- Job: shut the encoder of a servo motor in against water (IP67) and carry its cable receptacle.
- Datum: the rear face of the bracket it closes, and the shaft axis.
- Bracket: 80 bore, 7 deep, with a step at its mouth for a 1.5 O-ring, 2.2 deep; four M3 threads at ±31 from both axes.
- Inside: an encoder up to 64 across; its plug and seven leads reach 29 behind the datum.
- Receptacle, on top: 38 square flange 2.5 thick on a 0.8 gasket, four M3 screws 29.4 apart, a 25.4 body and solder cups reaching 13.5 below the flange. Its shell stands 19 above the flange.
- Limits: 60 behind the datum, 105 above the axis for the receptacle's top.
- The motor's case runs near 100 °C in 40 °C air, so outside surface is welcome.
- 5,000 a year.

A round cup with a square tower does both jobs in one A380 die casting. The die opens along the shaft's axis and a slide forms the tower's room.

The cup has 2.5 walls. Its inner floor is at 30.5, just behind the leads' 29, and the whole cover ends at 37.5. A turned 79.95 spigot, 4.5 long, enters the bracket and closes on the O-ring.

The tower's face lies 65.2 above the axis. That puts the receptacle's top at 87.5 and leaves about 15 between the solder cups and the line of the cup, where the leads can bend. The face is milled for the gasket, and four bosses are tapped M3, 8 deep.

Four lugs take the bracket screws, with their heads sunk 3.2. Seven fins add surface; they thin from 3.4 to 2.2 toward the rear, so they leave the die with the cup.

CAD program (CadQuery, mm):

```python
"""Encoder cover."""

from math import radians, sqrt, tan
import cadquery as cq

STOCK = 0.5  # machining stock on die castings
DRAFT = 1
SLIP = 0.05  # play of a spigot, taken off the shaft
TAP_DRILL = {3: 2.5, 4: 3.3, 5: 4.2, 6: 5}
CLEAR = {3: 3.4, 4: 4.5, 5: 5.5}
SPIGOT_L, COVER_SPIGOT_L = 7, 4.5  # the second is this cover's: it is centred over 1.1 behind its O-ring
GASKET_SET = 0.8
FLANGE = 100
FLANGE_T = 12
HOUSING_L = 153
HOUSING_END = FLANGE_T + HOUSING_L
SHELL_H = 19
SHELL_FLANGE_T = 2.5
SHELL_HOLES = 29.4
ENCODER_AT = 197
ENCODER_TOP = 87.5
ENCODER_FOOT = ENCODER_TOP - SHELL_H - SHELL_FLANGE_T
WALL = 2.5
BRACKET_L = 14
RING_D = 87
REGISTER_D = 80
LUG_AT, LUG_R, LUG_T, LUG_BORE, LUG_SINK = 31, 4.6, 7, 6, 3.2
COVER_AT = HOUSING_END + BRACKET_L
COVER_L, COVER_RING_T, CUP_D, CUP_END = 37.5, 3.5, 74.5, 33
FINS, FIN_ROOT, FIN_TIP, KEEL_AT, KEEL_W = (-23.5, -16.5, -9.5, 0, 9.5, 16.5, 23.5), 3.4, 2.2, -33.5, 51
TOWER_W, TOWER_L, TOWER_R, FLARE_R = 37.4, 36.5, 4, 7
TOWER_TOP = ENCODER_FOOT - GASKET_SET
TOWER_ROOM, TOWER_BOSS_R, TOWER_THREAD, TOWER_DRILL = 27.6, 3.2, 8, 10


def lean(depth, angle=DRAFT):
    return depth * tan(radians(angle))


def turned(points):
    """A solid turned about Z from the radius and height of each corner."""
    return cq.Workplane("XZ").polyline(points).close().revolve(360, (0, 0, 0), (0, 1, 0))


def blind_hole(d, depth, drill=None, drill_depth=None):
    """A hole down from z = 0 that ends in the drill's point; if tapped, d is the thread and the tap drill goes deeper."""
    r, deep = (drill or d) / 2, drill_depth or depth
    step = [(d / 2, -depth), (r, -depth)] if drill else []
    return turned([(0, 0), (d / 2, 0), *step, (r, -deep), (0, -deep - r * tan(radians(20)))])


def tapped(size, thread, drill):
    return blind_hole(size, thread, TAP_DRILL[size], drill)


def cross(side, pitch, boss, corner=1.2):
    """A square room, less the bosses of four screws."""
    return (
        cq.Sketch()
        .rect(side, side)
        .rarray(pitch, pitch, 2, 2)
        .circle(boss, mode="s")
        .reset()
        .vertices()
        .fillet(corner)
        .reset()
    )


def spigot(d, root, way, length=SPIGOT_L):
    """A turned spigot from its root to its end, with a lead-in for the O-ring."""
    r = (d - SLIP) / 2
    return [(r, root), (r, root + way * (length - 1)), (r - 0.5, root + way * length)]


def lugs(way, height):
    """A screw lug at each diagonal of the ring, up or down from the parting."""
    return (
        cq.Workplane(cq.Plane((0, 0, COVER_RING_T), (1, 0, 0), (0, 0, way)))
        .polarArray(LUG_AT * sqrt(2) - 3, 45, 360, 4)
        .slot2D(6 + 2 * LUG_R, 2 * LUG_R)
        .extrude(height, taper=1.5)
    )


TOWER_AT = ENCODER_AT - COVER_AT
TOWER_PLANE = cq.Plane((0, TOWER_TOP, TOWER_AT), (0, 0, 1), (0, 1, 0))
COVER_SPIGOT = spigot(REGISTER_D, 0, -1, COVER_SPIGOT_L)


def cover_room():
    mouth_r, r, floor = REGISTER_D / 2 - 3, CUP_D / 2 - WALL, CUP_END - WALL
    return turned([(0, -COVER_SPIGOT_L - STOCK), (mouth_r, -COVER_SPIGOT_L - STOCK), (mouth_r - 0.3, -1), (r, 1), (r - 0.9, floor - 1.5), (r - 2.4, floor), (0, floor)])


def tower_room():
    rises = (28, FINS[-1] + 3 - TOWER_TOP)
    sections = [
        cross(TOWER_ROOM + 2 * lean(rise), SHELL_HOLES, TOWER_BOSS_R - lean(rise)).moved(cq.Location((0, 0, rise)))
        for rise in rises
    ]
    return cq.Workplane(TOWER_PLANE).placeSketch(*sections).loft(ruled=True)


def cover_fins():
    ring, fin_r = COVER_RING_T, RING_D / 2 - 0.1
    blade = (
        cq.Sketch()
        .polygon([
            (-FIN_ROOT / 2, 0), (FIN_ROOT / 2, 0), (FIN_TIP / 2, COVER_L - ring),
            (-FIN_TIP / 2, COVER_L - ring), (-FIN_ROOT / 2, 0),
        ])
        .vertices(">Y")
        .fillet(0.8)
        .reset()
    )
    blades = cq.Workplane("YZ").pushPoints([(y, ring) for y in FINS]).placeSketch(blade).extrude(RING_D / 2, both=True)
    keel = (
        cq.Workplane("XY", origin=(0, KEEL_AT, ring))
        .placeSketch(cq.Sketch().rect(KEEL_W, FIN_ROOT).vertices().fillet(1.2).reset())
        .extrude(COVER_L - ring - 0.5, taper=DRAFT)
    )
    # fills the wedges between the lowest fin and the cup
    wedges = (
        cq.Workplane("XY", origin=(0, KEEL_AT + 2.5, ring))
        .rect(KEEL_W - 3, 6)
        .extrude(CUP_END - ring - 1.5, taper=DRAFT)
    )
    envelope = turned([(0, ring), (fin_r, ring), (fin_r - 0.7, COVER_L - 1.5), (fin_r - 1.2, COVER_L - 0.5), (fin_r - 2.2, COVER_L), (0, COVER_L)])
    return blades.union(keel).union(wedges).intersect(envelope)


def cover_casting():
    ring, cup = COVER_RING_T, CUP_D / 2
    body = turned([(0, -COVER_SPIGOT_L - STOCK), (REGISTER_D / 2 + 0.4, -COVER_SPIGOT_L - STOCK), (REGISTER_D / 2 + 0.6, -STOCK), (RING_D / 2 - 0.1, -STOCK), (RING_D / 2, ring),
                   (cup + 0.8, ring), (cup, ring + 1), (cup - 0.6, CUP_END - 1.5), (cup - 1.1, CUP_END - 0.5), (cup - 2.1, CUP_END), (0, CUP_END)])

    # the tower's foot runs out into the cup
    flare = (
        cq.Sketch()
        .circle(cup + 0.3)
        .push([(0, cup)])
        .rect(TOWER_W - 0.6, 30)
        .reset()
        .clean()
        .vertices(cq.selectors.BoxSelector((-TOWER_W, FINS[-1], -1), (TOWER_W, cup, 1)))
        .fillet(FLARE_R)
        .reset()
        .push([(0, FINS[-1] + 7)])
        .rect(RING_D, 14, mode="i")
        .reset()
    )
    foot = cq.Workplane("XY", origin=(0, 0, ring)).placeSketch(flare).extrude(TOWER_L - ring - 0.6, taper=DRAFT)

    half, rear = TOWER_W / 2, TOWER_W / 2 - lean(TOWER_L)
    outline = (
        cq.Sketch()
        .polygon([
            (half, ring), (rear, TOWER_L), (-rear, TOWER_L), (-half, ring),
            (-half, -STOCK), (half, -STOCK), (half, ring),
        ])
        .vertices(">Y")
        .fillet(TOWER_R)
        .reset()
        .vertices("<Y")
        .fillet(TOWER_R - 0.1)
        .reset()
    )
    tower = cq.Workplane("XZ", origin=(0, TOWER_TOP, 0)).placeSketch(outline).extrude(TOWER_TOP - FINS[-1])

    return (
        body.union(lugs(1, LUG_T - ring))
        .union(lugs(-1, ring + STOCK))
        .union(cover_fins())
        .union(foot)
        .union(tower)
        .cut(cover_room())
        .cut(tower_room())
    )


cover = cover_casting().intersect(
    turned([(0, -COVER_SPIGOT_L), *COVER_SPIGOT[::-1], (FLANGE, 0), (FLANGE, COVER_L + 1), (0, COVER_L + 1)])
)

screw_hole = tapped(3, TOWER_THREAD, TOWER_DRILL).val()
cover = cover.cut(
    cq.Workplane(TOWER_PLANE)
    .rarray(SHELL_HOLES, SHELL_HOLES, 2, 2)
    .eachpoint(lambda loc: screw_hole.moved(loc), True)
)

# the screws' heads are sunk
cover = (
    cover.copyWorkplane(cq.Workplane("XY", origin=(0, 0, LUG_T)))
    .rarray(2 * LUG_AT, 2 * LUG_AT, 2, 2)
    .cboreHole(CLEAR[3], LUG_BORE, LUG_SINK, LUG_T)
)

result = cover
```
